Please design the upper deck of a spraying drone's frame. Millimetres, x aft, y mirrored about zero.

It lies on members with M4 threads at (-286,32), (-185,114), (-160,124), (-150,58), (-134,124), (-77,42), (-10,107), (70,107), (150,107), (171,58) and (171,107). Hinge pins, 8 mm, stand at (-219.0,132.3) and (-35.1,106.1); a rear pin pushes sideways with 2.3 kN.

From above drop a tank sump, x -68 to 54, y ±90, corner radii 38 front and 27 rear, and a battery with its socket, x 62 to 165, whose guides reach y ±100. The deck must steer the sump. The full tank, 17.5 kg, rests on pads at (-130,96) and (30,107). The tank's 16 mm hose plug passes down at (-101,0); its flange, 28 mm across, stops 0.5 mm above the deck. Receivers at x -187 to -153, y ±21 need a hand's access. Nose brackets need M3 threads at (-195.7,115). A controller's 56 x 54 pad sits at (-260,0).

Spray and washing; 800 a year.

The heaviest loads lie in the plane of the deck, and the tank's weight comes down near its supports, so a flat plate does the job. In 3 mm 6061-T6 a rear pin bears with 2,300 / (8 × 3) = 96 MPa, well below yield. The outline and openings are laser-cut and the plate is anodised. The four hinge holes are reamed, since they place the arms, and the two M3 holes are tapped.

Sump and battery share one window, with 1.5 mm of clearance round the sump. Two horns reach in between them to y = ±60 and close round the sump's rear corners, so the tank is guided on all sides as it drops.

The hose plug gets a 34 mm hole, wider than its flange, so the flange cannot strike the deck when the tank settles on its pads. An 80 × 96 mm opening with 16 mm corners gives access to the receivers. Ears at the front hinges reach y = ±143 and leave about 6.7 mm of metal outside the pin holes.

The part in build123d (millimetres):

```python
"""Top plate."""

import math
from collections import namedtuple
from build123d import *

ARM_Z = 400  # centre line of the arms
MOTOR_XY = 495  # the motors stand on a square
FRONT_SWEEP, REAR_SWEEP = 56, 34  # arms off the long axis
FRONT_REACH, REAR_REACH = 455, 657  # hinge to motor
SIDES = (-1, 1)
UP = (0, 0, 1)
DOWN = (0, 0, -1)
RIGHT = (0, 1, 0)
PITCH = {2.5: 0.45, 3: 0.5, 4: 0.7, 5: 0.8, 6: 1, 10: 1.5}  # ISO metric coarse
CLEAR = {2.5: 2.9, 3: 3.4, 4: 4.5, 5: 5.5, 6: 6.6}
Drilled = namedtuple("Drilled", "at along d depth tap tap_depth sink", defaults=(0, 0, 0))


def sin(degrees):
    return math.sin(math.radians(degrees))


def cos(degrees):
    return math.cos(math.radians(degrees))


def tan(degrees):
    return math.tan(math.radians(degrees))


def tapped(at, along, size, length):
    """A tapped hole, drilled three pitches deeper than its thread."""
    return Drilled(at, along, round(size - PITCH[size], 2), round(length + 3 * PITCH[size], 1), size, length)


def drill(holes):
    """Cuts the holes from the part that is being built."""
    tools = []
    for hole in holes:
        mouth = Plane(origin=hole.at, z_dir=hole.along)
        steps = [(hole.tap / 2, 0), (hole.tap / 2, hole.tap_depth), (hole.d / 2, hole.tap_depth)] if hole.tap else [(hole.d / 2, 0)]
        if hole.sink:
            steps = [(hole.sink / 2, 0), (hole.d / 2, (hole.sink - hole.d) / 2)]
        section = Face(Wire.make_polygon([(r, 0, z) for r, z in [(0, 0), *steps, (hole.d / 2, hole.depth), (0, hole.depth)]]))
        tools.append(mouth * Solid.revolve(section, 360, Axis.Z))
    add(tools, mode=Mode.SUBTRACT)


def outline(corners, inset=0.0):
    """A face through corners (x, y) or (x, y, radius), drawn smaller all round by inset."""
    points = [Vector(*corner[:2]) for corner in corners]
    hand = math.copysign(1, sum(points[k - 1].cross(points[k]).Z for k in range(len(points))))
    arcs = []
    for k, corner in enumerate(corners):
        before, after = (points[k] - points[k - 1]).normalized(), (points[(k + 1) % len(points)] - points[k]).normalized()
        turn = math.atan2(before.cross(after).Z, before.dot(after))
        inward, convex = Vector(0, 0, hand).cross(before + after).normalized(), math.copysign(1, turn * hand)
        point = points[k] + inward * (inset / math.cos(turn / 2))
        radius = corner[2] - inset * convex if len(corner) > 2 and corner[2] else 0
        leg, crown = radius * abs(math.tan(turn / 2)), convex * radius * (1 / math.cos(turn / 2) - 1)
        arcs.append((point - before * leg, point + inward * crown, point + after * leg) if radius > 0 else (point,))
    edges = []
    for k, arc in enumerate(arcs):
        edges.append(Edge.make_line(arcs[k - 1][-1], arc[0]))
        if len(arc) > 1:
            edges.append(Edge.make_three_point_arc(*arc))
    face = Face(Wire(edges))
    return face if face.normal_at().Z > 0 else -face


def both_sides(half):
    """The corners of a half outline and their mirror images across the x axis."""
    return [*half, *[(c[0], -c[1], *c[2:]) for c in reversed(half)]]


def oblong(x0, x1, y0, y1, radius=0):
    return [(x0, y0, radius), (x1, y0, radius), (x1, y1, radius), (x0, y1, radius)]


def pad(corners, z0, z1, taper=0, inset=0.0, plane=Plane.XY, mode=Mode.ADD):
    """Extrudes an outline from z0 to z1, where its draft has made it smaller."""
    foot = plane.offset(z0) * outline(corners, inset)
    if taper:
        loft([foot, plane.offset(z1) * outline(corners, inset + abs(z1 - z0) * tan(taper))], ruled=True, mode=mode)
    else:
        extrude(foot, z1 - z0, dir=plane.z_dir, mode=mode)


PLATE_T, FRAME_H = 3, 46  # the two plates, and the room between them
ROOF_Z = ARM_Z + FRAME_H / 2
TOP_Z = ROOF_Z + PLATE_T
PIVOT_OFFSET = 26
KNUCKLE_HALF = 21.8
PIN_D = 8
BUSH_FLANGE = 1
LOCKED_Z = ROOF_Z - BUSH_FLANGE - KNUCKLE_HALF  # the rotor lifts its knuckle against the top plate


def arm_place(k):
    """Origin on the tube's axis beside the hinge pin, x outward along the arm."""
    front, side = k < 2, SIDES[k % 2]
    heading = side * (180 - FRONT_SWEEP if front else REAR_SWEEP)
    return Pos(-MOTOR_XY if front else MOTOR_XY, side * MOTOR_XY, LOCKED_Z) * Rot(0, 0, heading) * Pos(-REACH[k], 0, 0)


def spot(place, x=0.0, y=0.0, z=0.0):
    """A point of a placed piece, in the product's frame."""
    return [round(v, 3) for v in (place * Pos(x, y, z)).position]


REACH = (FRONT_REACH, FRONT_REACH, REAR_REACH, REAR_REACH)
ARM = [arm_place(k) for k in range(4)]
KNUCKLE = [ARM[k] * Rot(180 * (k % 2), 0, 0) for k in range(4)]  # turned over on the right
PIVOTS = [spot(place, 0, PIVOT_OFFSET)[:2] for place in KNUCKLE]
TAIL_X = 176  # rear face of the frame
FRAME_HALF = 130
WALL_PORTS = (-160, -134)
PORT_Y = 124
STOP_SCREW = (-185, 114)
RAIL_Y = (100, 114)
RAIL_SCREWS = (-10, 70, 150)
BAR_T, BULKHEAD_X, BULKHEAD_SCREW, CROSS_SCREWS = 10, -77, 42, (58, 107)
POSTS = [(-286, 32), (-150, 58)]
COUPLING_X = -101
PLATE_SCREWS = both_sides([*[(x, PORT_Y) for x in WALL_PORTS], STOP_SCREW, *[(x, sum(RAIL_Y) / 2) for x in RAIL_SCREWS],
                           (BULKHEAD_X, BULKHEAD_SCREW), *[(TAIL_X - BAR_T / 2, y) for y in CROSS_SCREWS], *POSTS])
PLATE_EDGE = [(-233, 122, 8), (-229, 143, 9), (-211, 143, 7), (-205, FRAME_HALF, 3), (-84, FRAME_HALF, 10), (-52, 117, 20), (-26, 117, 20), (-14, RAIL_Y[1], 20),
              (TAIL_X, RAIL_Y[1], 2)]
ROOF_EDGE = [(-294, 46, 6), (-262, 56, 10), (-250, 112, 10)]
WINDOW_HALF = 91.5
SUMP_WINDOW = [(-69.5, WINDOW_HALF, 39.5), (55.5, WINDOW_HALF, 28.5), (55.5, 60, 2), (60.5, 60, 2), (60.5, 83, 1), (58, 85, 1), (58, RAIL_Y[0], 0.5),
               (TAIL_X - BAR_T, RAIL_Y[0], 1.5)]


def frame_plate(front_edge, holes):
    with BuildPart() as plate:
        pad(both_sides(front_edge + PLATE_EDGE), 0, PLATE_T)
        pad(both_sides(SUMP_WINDOW), 0, PLATE_T, mode=Mode.SUBTRACT)
        drill([Drilled((x, y, PLATE_T), DOWN, d, PLATE_T) for d, spots in [(CLEAR[4], PLATE_SCREWS), (PIN_D, PIVOTS), *holes] for x, y in spots])
    return plate.part


NOSE_WALL, NOSE_FLARE = 3, 4  # the cheeks widen aft by this angle
NOSE_SCREW = (-197, 133, 38)
NOSE_TIP, NOSE_RAKE = (-428, 34), 22  # the front face leans back below the tip


def nose_front(z):
    return NOSE_TIP[0] + (NOSE_TIP[1] - z) * tan(NOSE_RAKE), z


NOSE_FRONT_SCREW = -8  # its height


def nose_screws():
    """Planes on the outside of the nose, z outward: both cheeks and the front."""
    x, z = nose_front(NOSE_FRONT_SCREW)
    return [*[Plane((NOSE_SCREW[0], side * NOSE_SCREW[1], NOSE_SCREW[2]), UP, (-sin(NOSE_FLARE), side * cos(NOSE_FLARE), 0)) for side in SIDES],
            Plane((x, 0, z), RIGHT, (-cos(NOSE_RAKE), 0, -sin(NOSE_RAKE)))]


def cheek_bracket_place(side):
    """On the top plate under a cheek screw, x outward, the upright against the nose's inside."""
    cheek = nose_screws()[side > 0]
    foot = cheek.origin - cheek.z_dir * NOSE_WALL
    return Plane((foot.X, foot.Y, TOP_Z), cheek.z_dir, UP).location


CHEEK_FOOT = -15
CHEEK_TAPS = [tapped((*spot(cheek_bracket_place(side), CHEEK_FOOT)[:2], PLATE_T), DOWN, 3, PLATE_T + 1) for side in SIDES]

with BuildPart() as plate:
    add(frame_plate(ROOF_EDGE, [(34, [(COUPLING_X, 0)])]))
    pad(oblong(-205, -125, -48, 48, 16), 0, PLATE_T, mode=Mode.SUBTRACT)  # hand hole over the receivers
    drill(CHEEK_TAPS)

result = plate.part
```
